Two crossing arms carry a UV lamp between them, and the lamp must stay parallel to the pipe while the arms fold. This part joins the lamp's tray to the arms.

Datum: the first arm's post.
- Both posts end in bronze journals of 9.95 mm, on a line parallel to the pipe. The second moves between 84 and 203 mm from the first.
- A 14 mm shoulder and an 18 mm flange on each journal, 3.4 mm apart, keep the part from sliding off sideways. Journal and flange are one piece, screwed to the post once the part is in place.
- The tray's underside is parallel to that line, 29.5 mm further out. It is stainless sheet, 1.5 mm thick and 238 long, and is welded on.
- Lamp and tray weigh about 10 N and hang slightly to one side.
- Heat and strong UV from the lamp, water, washing.

We need 240 a year.

One round hole and one slot on the same line solve the motion: the hole holds the lamp's place, and the slot keeps it parallel while the second post travels. Both are 10.3 mm wide for the 9.95 journals. The slot's end centres lie at 83 and 204 mm, so a post never strikes an end.

Plastics would age under the lamp, so the rail is stainless sheet, laser cut in one pass. A thickness of 3 mm is ample for 10 N and gives the bronze a reasonable edge to run on.

Two tabs, each 20 mm long, stand 1.5 mm above the top edge. They fit through slots in the tray, finish flush with its sheet and locate it for welding. Two windows take out metal that carries little. About 7 mm is left above the slot, and the lower corners are rounded by 10.

CAD program (build123d, mm):

```python
"""Lamp rail."""

from build123d import *

CROSS_AT = 160
STUD_AT = 260
ARM_CROSS = 158.2
HALF_SHUT = 157.5
HALF_OPEN = 67.5
SLIDE_D = 10
SLIDE_PLAY = 0.3
RAIL_THICK = 3
RAIL_EDGE = 13
RAIL_TABS = (-25, -185)
TAB_LONG = 20
LAMP_Z = 62
FRAME_HALF = 31
CRADLE_THICK = 1.5
SLOT_NEAR, SLOT_FAR = (2 * (STUD_AT - cross) * half / cross for half, cross in ((HALF_OPEN - 1, CROSS_AT), (HALF_SHUT + 1, ARM_CROSS)))
TRAY_Z = LAMP_Z - FRAME_HALF


def rail_outline():
    top, front = TRAY_Z - CRADLE_THICK, -SLOT_FAR - RAIL_EDGE
    with BuildSketch() as outline:
        Polygon((front, -RAIL_EDGE), (RAIL_EDGE, -RAIL_EDGE), (RAIL_EDGE, RAIL_EDGE), (0, top), (front, top), align=None)
        fillet(outline.vertices().group_by(Axis.Y)[0], 10)
        with Locations(*[(x, top) for x in RAIL_TABS]):
            Rectangle(TAB_LONG, 2 * CRADLE_THICK)
        Circle((SLIDE_D + SLIDE_PLAY) / 2, mode=Mode.SUBTRACT)
        with Locations((-(SLOT_NEAR + SLOT_FAR) / 2, 0)):
            SlotCenterToCenter(SLOT_FAR - SLOT_NEAR, SLIDE_D + SLIDE_PLAY, mode=Mode.SUBTRACT)
        with Locations((-(SLOT_NEAR + SLOT_FAR) / 2, 18)):
            RectangleRounded(SLOT_FAR - SLOT_NEAR + SLIDE_D, 12, 5, mode=Mode.SUBTRACT)
        with Locations((-SLOT_NEAR / 2, 8.5)):
            RectangleRounded(52, 29, 8, mode=Mode.SUBTRACT)
    return outline.sketch


with BuildPart() as part:
    extrude(rail_outline(), RAIL_THICK)

result = part.part
```
